Cables pass through the middle of an oil-filled gearbox in a robot's forearm. This part keeps the oil out of their passage. It turns with the gearbox's hollow spindle, up to 190° each way at 400°/s.

Datum: the spindle's rear face; distances in mm.
- In front: the spindle has a bore of 56, 12 deep, then a passage of 52 that must continue at full width.
- Just behind: a ring gear with a bore of 56.1 slides over this part after it is fitted, and is centred by it. It reaches 11 back.
- At the rear: a fixed lip seal for a 56 shaft sits between 39 and 46 back.

Wires enter from the rear and rub there at every turn. Nothing else may hold the part, and it must not leak where it meets the spindle. Make 300 a year.

With 52 inside and 56 outside, only a 2 mm wall remains, so the part is a thin steel tube, turned from C45.

It is 62 mm long. The front 12 mm are pressed into the spindle with 0.06 mm of interference, which holds and seals it without a thread or flange. The same outside diameter of 56.06 then leaves 0.04 mm under the ring gear, close enough to centre it.

The rear end stands 50 mm behind the spindle, 4 mm past the seal. A lip would soon wear a groove in soft steel, so the last 14 mm are induction-hardened. The outside is plunge-ground, because a spiral grinding mark would pump oil past the lip. C45 hardens well enough for this. The seal has to pass over the rear end, where the 0.4 mm chamfer takes only 0.8 mm off the diameter. To lead its lip on would take about 4 mm, which is the whole wall. So the seal is fitted over a thin tapered sleeve, which covers the end so that it can't cut the lip, and is then drawn off.

The rear mouth has a polished radius of 1.5 mm from bore to rear face, to ease the twisting wires in. A flare from 52 to 54.2 mm would end at the rear face in a sharp corner of about 114°, which would chafe them. The wall has no room for a much larger radius: beside the chamfer, this one leaves 0.13 mm of flat face.

CAD program (FreeCAD, mm):

```python
"""J4 pipe. Its rear end lies at z = 0 and +z points to the front; the spindle's rear face, the brief's datum, is at z = 50."""

import FreeCAD as App
import Part
from FreeCAD import Vector

J4_PIPE_D = 56
J4_PIPE_PRESS = 0.06
J4_PASSAGE = 52


def rims(shape, diameter, z):
    """The circular edges of this diameter at height z."""
    return [
        e for e in shape.Edges
        if isinstance(e.Curve, Part.Circle)
        and abs(e.Curve.Radius - diameter / 2) < 1e-4
        and abs(e.CenterOfMass.z - z) < 1e-4
    ]


d = J4_PIPE_D + J4_PIPE_PRESS
mouth_r = 1.5  # rounded and polished where the wires come in

pipe = Part.makeCylinder(d / 2, 62).cut(Part.makeCylinder(J4_PASSAGE / 2, 62))
pipe = pipe.makeChamfer(0.4, rims(pipe, d, 0))
pipe = pipe.makeChamfer(0.6, rims(pipe, d, 62))
pipe = pipe.makeFillet(mouth_r, rims(pipe, J4_PASSAGE, 0))

result = pipe
Part.show(result)
```
